A small screw-driven lift raises a survey prism, and the place where it halts must repeat. One of these parts ends the travel at each end.

- It stands square on a vertical bracket 2.3 mm thick. An M6 × 30 button-head screw (head 10.5 mm across, 3.3 mm high) passes through it into a slot nut behind the bracket.
- The carriage must halt with its end face 6 mm from the screw's axis.
- The carriage begins 13 mm from the bracket's face, and the wall that lands on the lower stop is 7 mm thick.
- A rod rises from the carriage past the upper stop. Its surface is 23.2 mm from the bracket, and the screw's head must clear it.
- The motor stalls at 80 N.
- 24 a year, all alike.

A round sleeve has no right way round, so it need not be turned to suit the carriage. Its bore does leave about 0.3 mm of play each way on the screw, so the carriage can halt 5.7 to 6.3 mm from the screw's axis, depending on how the post sat when it was tightened. Once tight, it stays there: at a friction of 0.15, 80 N needs a grip of 80 / 0.15 = 530 N, and an M6 screw gives several times that. After a post has been loosened, the prism's height at that end must be measured again. I turn it from 6061-T6 bar, 12 mm outside to give the 6 mm contact radius, with a 6.6 mm bore for the M6 screw.

Length is the tight dimension. At 19.5 mm the post overlaps the carriage by 6.5 mm, nearly the full 7 mm wall. The screw's head then ends at 19.5 + 3.3 = 22.8 mm, about 0.4 mm short of the rod. A longer post would use up that gap. The head is narrower than the sleeve, so only the sleeve touches the carriage.

At stall, 80 N on the very tip bends the foot with 80 × 19.5 = 1,560 N mm. The sleeve's section modulus is 154 mm³, so the stress is 10 MPa. The post hardly deflects, and the halt repeats as well as the carriage's guide allows.

CAD program (CadQuery, mm):

```python
"""Stop post. Its foot is on z = 0, the face of the vertical bracket. In use z is level and points away from that face."""

import cadquery as cq

EDGE = 0.4  # chamfer on the post's outside edges; its bore has none
CLEAR = {3: 3.4, 4: 4.5, 5: 5.5, 6: 6.6, 8: 9}
STOP_D, STOP_LENGTH = 12, 19.5

result = (
    cq.Workplane("XY")
    .circle(STOP_D / 2)
    .extrude(STOP_LENGTH)
    .faces("<Z or >Z")
    .edges()
    .chamfer(EDGE)
    .faces(">Z")
    .workplane()
    .hole(CLEAR[6])
)
```
